We need the stator core for a single-phase, two-pole pump motor: 230 V, 50 Hz, 1,000 W at the shaft, 3.5 N m.

It sits in an aluminium frame bored to 110 mm and has to stay put when the frame is hot. An M5 set screw comes up through the frame's underside, 33 mm from the core's pump-side end. Its tip stops 53.5 mm from the axis.

The rotor inside is 64 mm across and 100 mm long, with an air gap of 0.35 mm. Its bars are skewed by 15 degrees, which should equal one stator slot. Enamelled wire is laid in from the bore; the main winding takes two thirds of the slots and the start winding the rest. Volume is 20,000 a year.

Alternating flux would heat a solid core, so this one is a stack of 200 stampings in 0.5 mm M400-50A, interlocked to the rotor's 100 mm length. The bore is 64.7 mm for the 0.35 mm gap.

A 15 degree pitch gives 24 slots, 16 for the main winding and 8 for the start winding. The slots widen outward, so the teeth stay 3.3 mm wide along them and no part of a tooth saturates first. The 2.2 mm openings let the wire in.

In a two-pole motor half of each pole's flux returns through each side of the yoke. That is 12 teeth × 2/π × 3.3 / 2 = 12.6 mm of tooth. The yoke is 12.2 mm deep, so it works about as hard as the teeth.

The outside is 110.09 mm, for shrinking into the frame. Aluminium grows about 0.0011 mm more per kelvin over this diameter, so the grip is gone after some 80 K. A notch 5.4 mm wide and 1.5 mm deep therefore takes the set screw.

CAD program (CadQuery, mm):

```python
"""Stator core."""

import cadquery as cq

STATOR_R = 55
ROTOR_R = 32
AIR_GAP = 0.35
CORE_L = 100
SLOTS = 24
NOTCH_R = 53.5


def stator_slot(liner=0.0):
    r, back = ROTOR_R + AIR_GAP + 1.2 + liner, 42.8 - liner
    corners = [(r, -2.75 + liner), (back, -3.95 + liner), (back, 3.95 - liner), (r, 2.75 - liner)]
    return cq.Sketch().polygon(corners + corners[:1]).vertices(">X").fillet(2)


core = (
    cq.Workplane("XY")
    .circle(STATOR_R + 0.045)
    .circle(ROTOR_R + AIR_GAP)
    .extrude(CORE_L)
    .polarArray(0, 180 / SLOTS, 360, SLOTS)
    .placeSketch(stator_slot())
    .cutBlind(CORE_L)
    .polarArray(ROTOR_R + 1, 180 / SLOTS, 360, SLOTS)
    .rect(3, 2.2)
    .cutBlind(CORE_L)
    .pushPoints([(0, -NOTCH_R - 2)])
    .rect(5.4, 4)  # a set screw keeps the core when the frame is hot
    .cutBlind(CORE_L)
)

result = core
```
